Three small servo motors in a robot's forearm drive use the same gear, so 3,000 are needed a year. Each motor shaft is 9 mm in diameter and ends 15.5 mm beyond its shoulder, with a 3 x 3 x 10 key and an M3 end screw under a 13 mm washer. The gear meets wheels of module 1 with 83, 40 and 56 teeth at centres of 51.5, 30 and 38 mm, whose faces all cover the stretch from 8 to 16 mm beyond the shoulder. It sees 3.4 N m at the peak and up to 5,900 rpm, in grease, and each mesh may have 0.03 mm of play.

All three centre distances give the same answer, 20 teeth, so one gear can serve every motor. The pitch diameter is 20 mm and the tip diameter 22.

The teeth fill the 8 mm stretch that all wheels share. At the peak they carry 3.4 / 0.01 = 340 N, which bends them with about 130 MPa. Case-hardened 16MnCr5 is chosen for wear, as this gear turns fastest.

A 16 mm hub, 8 mm long, fills the space back to the shoulder and gives the key its length. Over the keyway it still has 1.9 mm of wall. The gear is 16 mm long in all, 0.5 mm more than the shaft beyond its shoulder, so the washer clamps the gear and not the shaft's end.

It is turned, broached, hobbed, hardened, and ground in the bore and on the flanks, with 0.015 mm taken off for play.

The part in FreeCAD (millimetres):

```python
"""Motor pinion. z = 0 is the motor's mounting face; the shaft's shoulder is at z = 8, and the shaft points to +z."""

import math
import FreeCAD as App
import Part
from FreeCAD import Vector

BACKLASH = 0.015
LEAD_IN = 0.4


def polar(radius, angle):
    return radius * math.cos(math.radians(angle)), radius * math.sin(math.radians(angle))


SMALL_PINION = (1, 20, 16, 24)  # the same on all three motors
SMALL_PINION_BLANK = ((8, 16, 16, 22, 24), (8, 9, 24))  # level, diameter, level, diameter ... level


def turned(shape):
    (bottom, hub_d, step, rim_d, top), (_, bore_d, _) = shape
    hub, rim, bore = hub_d / 2, rim_d / 2, bore_d / 2
    points = [
        (hub - LEAD_IN, bottom),
        (hub, bottom + LEAD_IN),
        (hub, step),
        (rim - LEAD_IN, step),
        (rim, step + LEAD_IN),
        (rim, top - LEAD_IN),
        (rim - LEAD_IN, top),
        (bore + LEAD_IN, top),
        (bore, top - LEAD_IN),
        (bore, bottom + LEAD_IN),
        (bore + LEAD_IN, bottom),
    ]
    profile = Part.makePolygon([Vector(r, 0, z) for r, z in points + points[:1]])
    return Part.Face(profile).revolve(Vector(0, 0, 0), Vector(0, 0, 1), 360)


def flank(module, count, backlash):
    """Radius and half angle of an involute tooth at its root, the foot of its flank, mid-flank and tip."""
    pitch = module * count / 2
    base, root, tip = pitch * math.cos(math.radians(20)), pitch - 1.25 * module, pitch + module

    def involute(r):
        angle = math.acos(min(base / r, 1))
        return math.tan(angle) - angle

    foot = max(base, root + 0.25 * module)
    return [(r, math.degrees((math.pi * module / 2 - backlash) / (2 * pitch) + involute(pitch) - involute(r))) for r in (root, foot, (foot + tip) / 2, tip)]


def cut_teeth(blank, teeth):
    """Takes the tooth gaps out of the blank; one gap lies on +x."""
    module, count, start, end = teeth
    points = [polar(r, 180 / count - half) for r, half in flank(module, count, BACKLASH)]
    side = [Vector(u, v, start) for u, v in points]
    other = [Vector(u, -v, start) for u, v in points]
    out = Vector(1, 0, 0)
    corners = [side[3], side[3] + out, other[3] + out, other[3]]
    edges = Part.makePolygon([other[1], other[0], side[0], side[1]]).Edges
    edges.append(Part.Arc(*side[1:]).toShape())
    edges += Part.makePolygon(corners).Edges
    edges.append(Part.Arc(other[3], other[2], other[1]).toShape())
    gap = Part.Face(Part.Wire(edges)).extrude(Vector(0, 0, end - start))
    gaps = [gap.rotated(Vector(0, 0, 0), Vector(0, 0, 1), k * 360 / count) for k in range(count)]
    return blank.cut(gaps)


key_shaft, key_width, key_height = 9, 3, 3
key_floor = key_shaft / 2 - round(0.6 * key_height, 1)
keyway_top = key_floor + key_height + 0.2

piece = turned(SMALL_PINION_BLANK)
start, _, end = SMALL_PINION_BLANK[1]
keyway = Part.makeBox(keyway_top, key_width, end - start, Vector(0, -key_width / 2, start))
piece = piece.cut(keyway)
piece = cut_teeth(piece, SMALL_PINION)

result = piece.removeSplitter()
Part.show(result)
```
